Design the lower case for a drone's flight controller. It sits under a weatherproof cover, on a foam pad of 48 x 66 mm that damps rotor vibration. A compass is mounted nearby.

Datum: the board's centre; x across, y along.

- Board: 64 x 72 mm, 1.6 mm thick, corners 3 mm, with four M3 holes at (±28, ±18).
- Its underside needs 2.5 mm of free height, except in strips 8 mm wide along the long sides and at the corners.
- Plugs enter at both short ends, over x = ±27, on the board's upper side.
- A flat lid closes the case. It rests on 8 mm spacers on the board, and four M3 screws hold lid, spacers and board together.
- Room on the shelf: 78 x 82 mm.
- 300 a year.

The board's motion sensors need a stiff seat, and the screws need threads. A case milled from 6061-T6 gives both in one non-magnetic piece. At 300 a year it needs no casting die.

The board lies on two ledges, 5 mm above the underside. The M3 threads go through the ledges and so get their full 5 mm. Between the ledges a hollow 49 mm wide goes 3 mm deeper, which clears the parts under the board and leaves a 2 mm floor.

The walls are 2 mm thick with 1 mm of play round the board, so the case measures 70 x 78 mm. It is 14.6 mm high, level with the spacers' tops, so the lid touches both.

Both short ends are open over 58 mm, up to the lid, so wired plugs can be pushed in with the case closed.

The part in CadQuery (millimetres):

```python
"""Controller case."""

import cadquery as cq

FC_CASE = (70, 78, 14.6)
FC_HOLES = (56, 36)
FC_WALL = 2
FC_SEAT = 5
FC_PORT = 58
FC_CORNER, FC_HOLLOW = 3.2, (49, 72, 9)
UP = (True, True, False)

length, width, height = FC_CASE

seat = (
    cq.Workplane("XY", origin=(0, 0, FC_SEAT))
    .box(length - 2 * FC_WALL, width - 2 * FC_WALL, height - FC_SEAT, centered=UP)
    .edges("|Z")
    .fillet(FC_CORNER)
)
hollow = (
    cq.Workplane("XY", origin=(0, 0, FC_WALL))
    .box(FC_HOLLOW[0], FC_HOLLOW[1], FC_SEAT - FC_WALL, centered=UP)
    .edges("|Z")
    .fillet(FC_HOLLOW[2])
)
port = cq.Workplane("XY", origin=(0, 0, FC_SEAT)).box(
    FC_PORT, width, height - FC_SEAT, centered=UP
)
holes = cq.Workplane("XY").rarray(*FC_HOLES, 2, 2).circle(3 / 2).extrude(FC_SEAT)

result = (
    cq.Workplane("XY")
    .box(length, width, height, centered=UP)
    .edges("|Z")
    .fillet(5)
    .cut(seat)
    .cut(hollow)
    .cut(port)
    .cut(holes)
)
```
